- Closes the underside of a vacuum chamber block, 240 mm wide and 360 mm long, with a 190 mm bore centred 120 mm from its right-hand end. Datum: bore axis and the block's underside, x to the right.
- The block has blind M5 threads, 10 mm deep, 114 mm out from the axis on all four sides and 84 mm to either side of the middle.
- Two legs, 10 mm hexagons, stand under the block at x = 114, y = ±114. The table is 84 mm below the block.
- Inside, a loose drip tray 80 mm across must stay centred under the source.
- Two heat straps are pressed down at (35, -69) and (69, 35) by M4 x 20 screws. The stack under each head is 12.3 mm.
- Load: 1 bar from below. The leak-tight joint must hold 1e-3 Pa; it is closed from below, with the block on its legs.
- 20 a year.

Air presses the plate home, so the eight M5 screws only have to squeeze the O-ring and carry the plate while the chamber is vented. I mill it from 6061-T6 plate, 17 mm thick. Strength doesn't ask for that: at 1 bar the 15 mm left under the tray sees about 1.24 x 0.1 x 104²/15² = 6 MPa. The strap screws do. Their blind M4 holes are over 12 mm deep with run-out and point, and must not break through to the air.

The O-ring, 200 x 3 mm, lies in a groove in the plate's upper face, so it stays put while the plate is raised. The groove is 2.35 mm deep and squeezes the ring by 22 %. A recess 81 x 2 mm centres the tray.

The screw heads sit in notches 5 mm deep, open to the edge, so an M5 x 20 reaches 8 mm into the block. The corners are cut back by 30 mm, which clears the legs.

The model, in FreeCAD:

```python
"""Bottom plate. Its own underside lies on z = 0, and the block's underside on z = PLATE_T; the bore's axis is Z."""

import FreeCAD as App
import Part
from FreeCAD import Vector

PITCH = {2: 0.4, 3: 0.5, 4: 0.7, 5: 0.8, 6: 1, 8: 1.25}
CORE = {2: 1.6, 3: 2.5, 4: 3.3, 5: 4.2, 6: 5, 8: 6.8}
CLEAR = {2: 2.4, 3: 3.4, 4: 4.5, 5: 5.5, 6: 6.6, 8: 9}
TAP_RUN_OUT = 3
SIDE = 240
SEAM_RING, SEAM_GROOVE = (200, 3), (3.9, 2.35)  # bore and cord; width and depth
FRONT, RIGHT, REAR, LEFT = -90, 0, 90, 180
PORT_OFFSET = -35
PLATE_T, PLATE_CORNER = 17, 30
PLATE_SCREW_ALONG, PLATE_SCREW_OUT, PLATE_NOTCH_W, PLATE_NOTCH_H = 84, 114, 11, 5
TRAY_SEAT_D = 81
TRAY_SINK = 2
ELECTRODE_XY = -PORT_OFFSET
STRAP_REACH = 34
STRAP_TAP = 10


def on_side(side, x, y, z=0):
    """Placement at a point of the right side's frame, turned about Z to the given side."""
    turn = App.Placement(Vector(0, 0, 0), App.Rotation(Vector(0, 0, 1), side))
    return turn * App.Placement(Vector(x, y, z), App.Rotation())


PLATE_SCREWS = [on_side(side, PLATE_SCREW_OUT, y) for side in (FRONT, RIGHT, REAR, LEFT) for y in (-PLATE_SCREW_ALONG, PLATE_SCREW_ALONG)]
STRAP_FEET = [on_side(side, ELECTRODE_XY, PORT_OFFSET - STRAP_REACH, PLATE_T) for side in (RIGHT, REAR)]


def tapped(d, depth):
    """A blind tapped hole down from z = 0."""
    floor = -depth - TAP_RUN_OUT * PITCH[d]
    tip = 0.3 * CORE[d]
    thread = Part.makeCylinder(d / 2, depth, Vector(0, 0, -depth))
    core = Part.makeCylinder(CORE[d] / 2, -depth - floor, Vector(0, 0, floor))
    point = Part.makeCone(0, CORE[d] / 2, tip, Vector(0, 0, floor - tip))
    return thread.multiFuse([core, point])


def face_groove(ring, groove):
    """An O-ring's groove, down from z = 0. The ring lies against its inner wall, on the side of the vacuum."""
    bore, (width, depth) = ring[0], groove
    base = Vector(0, 0, -depth)
    return Part.makeCylinder(bore / 2 + width, depth, base).cut(Part.makeCylinder(bore / 2, depth, base))


def plate_outline():
    a = SIDE / 2
    b = a - PLATE_CORNER
    corners = [(a, -b), (a, b), (b, a), (-b, a), (-a, b), (-a, -b), (-b, -a), (b, -a), (a, -b)]
    return Part.Face(Part.makePolygon([Vector(x, y, 0) for x, y in corners]))


def screw_notch():
    """A notch around a screw at the origin, open towards +x."""
    r = PLATE_NOTCH_W / 2
    a, b = Vector(0, r, 0), Vector(0, -r, 0)
    c, d = Vector(PLATE_NOTCH_W, -r, 0), Vector(PLATE_NOTCH_W, r, 0)
    edges = [
        Part.Arc(a, Vector(-r, 0, 0), b).toShape(),
        Part.LineSegment(b, c).toShape(),
        Part.LineSegment(c, d).toShape(),
        Part.LineSegment(d, a).toShape(),
    ]
    return Part.Face(Part.Wire(edges)).extrude(Vector(0, 0, PLATE_NOTCH_H))


plate = plate_outline().extrude(Vector(0, 0, PLATE_T))

screw_hole = Part.makeCylinder(CLEAR[5] / 2, PLATE_T)
plate = plate.cut([screw_hole.transformed(p.toMatrix()) for p in PLATE_SCREWS])

# the screws' heads lie in notches that are open to the edge
notch = screw_notch()
plate = plate.cut([notch.transformed(p.toMatrix()) for p in PLATE_SCREWS])

# the O-ring's groove, the drip tray's seat and the heat straps' screws
plate = plate.cut(face_groove(SEAM_RING, SEAM_GROOVE).translated(Vector(0, 0, PLATE_T)))
plate = plate.cut(Part.makeCylinder(TRAY_SEAT_D / 2, TRAY_SINK, Vector(0, 0, PLATE_T - TRAY_SINK)))
strap_hole = tapped(4, STRAP_TAP)
plate = plate.cut([strap_hole.transformed(p.toMatrix()) for p in STRAP_FEET])

result = plate.removeSplitter()
Part.show(result)
```
